- The last gear of a welding robot's torch axis: it turns a hollow spindle through ±205°, at up to 100 rpm.
- Datum: the rear face of the spindle's bearing; distances run back.
- The spindle's seat is ground to 48.07 mm, over a bore of 40 mm, and runs from 0 to 13 mm. The gear also backs up the bearing's inner ring, which is 57 mm across.
- The pinion has 36 teeth of module 1, at 48 mm between centres. Its teeth stand from 4 to 13 mm.
- The housing's bore is 63.5 mm across and 14.5 mm deep.
- Torque at the spindle is 3.5 N m, with peaks of 7 N m in both directions. Play should be small, as it shows at the torch.
- It runs in grease, behind seals.
- 1,200 a year.

With 48 mm between centres and 36 teeth on the pinion, this gear has 60 teeth and is 62 mm across the tips. That leaves 0.75 mm to the housing's bore.

At 7 N m the tooth force is 7 / 0.030 = 233 N. On a 9 mm face this bends the teeth with about 233 / (9 × 0.42) = 62 MPa, so tempered 42CrMo4 is strong enough without hardening. The blank is turned from tempered tube and ground in its 48 mm bore, and the teeth are hobbed last. No quench follows to distort them.

The teeth are only 0.035 mm thinner than nominal, to keep play low.

A hub of 55 mm fills the 4 mm between teeth and bearing, and bears on the inner ring. The press fit of 0.07 mm holds an estimated 100 N m, so there is no key to weaken the thin ring.

The part in CadQuery (millimetres):

```python
"""Twist gear. z runs forward, toward the torch; the rear face of the spindle's bearing is at z = 126."""

import math
import cadquery as cq

MODULE = 1
TWIST_TEETH = (36, 60)
TWIST_BACKLASH = 0.035  # off each gear's teeth


def gear_outline(teeth, backlash):
    """Involute teeth of 20 degrees, the first one on +x."""
    pitch_r = MODULE * teeth / 2
    base_r, tip_r, root_r = pitch_r * math.cos(math.radians(20)), pitch_r + MODULE, pitch_r - 1.25 * MODULE

    def unrolled(r):
        angle = math.acos(min(base_r / r, 1))
        return math.tan(angle) - angle

    def spot(r, k, side):
        half = (math.pi * MODULE / 2 - backlash) / (2 * pitch_r) + unrolled(pitch_r) - unrolled(r)
        angle = 2 * math.pi * k / teeth + side * half
        return r * math.cos(angle), r * math.sin(angle)

    sketch = cq.Workplane("XY").moveTo(*spot(root_r, 0, -1))
    for k in range(teeth):
        if k:
            sketch = sketch.lineTo(*spot(root_r, k, -1))
        sketch = (
            sketch.threePointArc(spot(pitch_r, k, -1), spot(tip_r, k, -1))
            .lineTo(*spot(tip_r, k, 1))
            .threePointArc(spot(pitch_r, k, 1), spot(root_r, k, 1))
        )
    return sketch.close()


def tip_d(teeth):
    return MODULE * (teeth + 2)


TWIST_MESH = 113, 122  # where the teeth of both gears start and end along z
teeth = TWIST_TEETH[1]
backlash = TWIST_BACKLASH
size = 0.4  # the outer corners are chamfered, as lead-ins
bore_r, hub_r, tip_r = 48 / 2, 55 / 2, tip_d(teeth) / 2
start, shoulder, end = *TWIST_MESH, 126

# (radius, height)
profile = [
    (bore_r, start + size),
    (bore_r + size, start),
    (tip_r - size, start),
    (tip_r, start + size),
    (tip_r, shoulder - size),
    (tip_r - size, shoulder),
    (hub_r, shoulder),
    (hub_r, end - size),
    (hub_r - size, end),
    (bore_r + size, end),
    (bore_r, end - size),
]

blank = cq.Workplane("XZ").polyline(profile).close().revolve(360, (0, 0, 0), (0, 1, 0))
toothed = gear_outline(teeth, backlash).extrude(30).translate((0, 0, start - 2))

result = blank.intersect(toothed)
```
